We need a shaft from a worm reducer to a track sprocket, two per mower, 600 a year. Distances run outward from the machine's centre plane.

- Reducer: hollow shaft, 25 mm bore with an 8 mm keyway, from 214 to 330 mm.
- Flange bearing: 25 mm bore, inner ring from 422.7 to 456.8 mm, ball centre at 437 mm.
- Sprocket hub: 25 mm bore with an 8 mm keyway, from 456.8 to 522 mm. The track pulls at 500 mm.

The shaft turns at 75 rpm in both directions. Torque is 115 N m rated and 230 N m for seconds. At that peak the track also pulls sideways with about 3.7 kN. Sprocket and bearing ring must be held endways, and the sprocket must come off from outside. Mud and water reach the outer end.

The bores set 25 mm, so the question is whether that is enough. At the bearing the track pull gives 3.7 kN × 63 mm = 233 N m, or 152 MPa. Peak torque adds 75 MPa of shear, for about 200 MPa combined. C45 carries that without heat treatment, and both keyways stay clear of the bearing.

The shaft is 291 mm long, turned between chuck and centre to 24.98 mm so that it slides into its bores. A 32 mm collar fills the space between reducer and bearing, 4 mm short of the reducer. The bearing ring seats on it.

An M10 thread, 24 mm deep, takes an end bolt that draws hub and ring against the collar. The shaft stops 1 mm inside the hub's face, so the washer presses on the hub. Two milled keyways, 8 × 50 mm and 4 mm deep, carry the torque.

The model, in CadQuery:

```python
"""Drive shaft. z runs outward from its inner end, which lies 230 mm from the machine's centre plane."""

import math
import cadquery as cq

PITCH = {3: 0.5, 4: 0.7, 5: 0.8, 6: 1, 8: 1.25, 10: 1.5, 12: 1.75, 16: 2}
TRACK_Y = 500
SPROCKET_OUT = 22
SHAFT_D, SHAFT_FIT, SHAFT_COLLAR, SHAFT_TAP = 25, 24.98, 32, 24
KEY_W = 8
KEY_L = 50
KEY_DEEP = 4
TOWER_T = 10
UCFL_I = 16
UCFL_SHORT = 14.3
RAIL_W = 40
RAIL_OUT = 376
RAIL_IN = RAIL_OUT - RAIL_W
PAD_T = 35
TOWER_IN = RAIL_OUT + PAD_T
TOWER_OUT = TOWER_IN + TOWER_T
PLATE_T = 6
PLATE_IN = RAIL_IN - PLATE_T
CASE_W = 116
CASE_Y = PLATE_IN - CASE_W / 2


def tapped_hole(d, deep):
    """A blind tapped hole down from z = 0: thread, then the tap drill and its point."""
    core, run_out = (d - PITCH[d]) / 2, 3 * PITCH[d]
    return (
        cq.Workplane("XZ")
        .polyline([(0, 0), (d / 2, 0), (d / 2, -deep), (core, -deep), (core, -deep - run_out),
                   (0, -deep - run_out - core * math.tan(math.radians(20)))])
        .close()
        .revolve(360, (0, 0), (0, 1))
    )


BEARING_END = TOWER_OUT + UCFL_I - UCFL_SHORT  # the flange bearing's inner ring, from here outward
SHAFT_Y = (PLATE_IN - CASE_W + 16, PLATE_IN + 4, BEARING_END, TRACK_Y + SPROCKET_OUT - 1)  # inner end, collar from and to, outer end
SHAFT_KEYS = (CASE_Y + 20, TRACK_Y - 10)
FILLET = 0.6  # at the foot of the collar

inner, low, high, outer = (y - SHAFT_Y[0] for y in SHAFT_Y)
r, collar = SHAFT_FIT / 2, SHAFT_COLLAR / 2
shaft = (
    cq.Workplane("XZ")
    .moveTo(0, inner)
    .lineTo(r - 1, inner)
    .lineTo(r, inner + 1)
    .lineTo(r, low - FILLET)
    .tangentArcPoint((r + FILLET, low), relative=False)
    .lineTo(collar - 0.5, low)
    .lineTo(collar, low + 0.5)
    .lineTo(collar, high - 0.5)
    .lineTo(collar - 0.5, high)
    .lineTo(r + FILLET, high)
    .tangentArcPoint((r, high + FILLET), relative=False)
    .lineTo(r, outer - 1)
    .lineTo(r - 1, outer)
    .lineTo(0, outer)
    .close()
    .revolve(360, (0, 0), (0, 1))
)
shaft = shaft.cut(tapped_hole(10, SHAFT_TAP).translate((0, 0, outer)))

keyways = (
    cq.Workplane("YZ")
    .workplane(offset=SHAFT_D / 2 - KEY_DEEP)
    .pushPoints([(0, y - SHAFT_Y[0]) for y in SHAFT_KEYS])
    .slot2D(KEY_L, KEY_W, 90)
    .extrude(KEY_DEEP)
)
shaft = shaft.cut(keyways)

result = shaft
```
